On each crankshaft of a reducer, caged rollers run on an eccentric right beside a tapered bearing. Something must keep the roller cage from rubbing on the bearing.

- Place: on a 17 mm journal with a 0.5 mm corner fillet, clamped between the end of a 28 mm eccentric (1.5 mm off the axis) and the back face of the bearing's cone. The space is 1 mm long.
- The cage is a ring of 30 to 40 mm diameter, centred on the eccentric. It turns more slowly than the shaft, which runs at 600 rpm, and slides on this part.
- A 40 mm bore in the casting round the bearing starts at the cone's back face; the part must not foul it.
- Bearing thrust through the part: about 6 kN in an emergency stop.
- Grease lubricated. 30,000 a year.

Sliding contact on one side and a clamped joint on both call for a hard, flat ring. C45 strip is blanked in a compound die, which cuts bore and rim in one stroke and pays at 30,000 a year. The rings are tumbled, hardened and ground on both faces to 1 mm.

The 18 mm bore leaves 0.5 mm a side, which clears the journal's fillet only while the washer is exactly centred, and nothing centres it. With a sharp edge it might not seat flat: 0.1 mm off centre, the edge would already ride 0.01 mm up the fillet. So one edge of the bore has a 45° chamfer, cut before hardening and still 0.6 mm after grinding; that side goes against the eccentric. Even with the bore hard against the journal, the chamfer ends 0.1 mm outside the fillet. The rim is 38 mm: inside the 40 mm bore even when the washer sits 0.5 mm off centre, yet wide enough to cover at least 2 mm of the cage where the eccentric carries it furthest out.

On its narrowest side the eccentric's end reaches a radius of 12 mm. Even a ring of that size all round, less the chamfer, gives 163 mm², so 6 kN makes at most 37 MPa.

CAD program (build123d, mm):

```python
"""Thrust washer."""

from build123d import *

WASHER_D, WASHER_BORE, WASHER_T = 38, 18, 1
BORE_EDGE = 0.6  # clears the journal's fillet; this side goes against the eccentric
bore = WASHER_BORE
d = WASHER_D
t = WASHER_T

with BuildPart() as part:
    with BuildSketch():
        Circle(d / 2)
        Circle(bore / 2, mode=Mode.SUBTRACT)
    extrude(amount=t)
    bore_edges = part.edges().filter_by(GeomType.CIRCLE).filter_by(lambda e: abs(e.radius - bore / 2) < 0.001)
    chamfer(bore_edges.sort_by(Axis.Z)[0], BORE_EDGE)

result = part.part
```
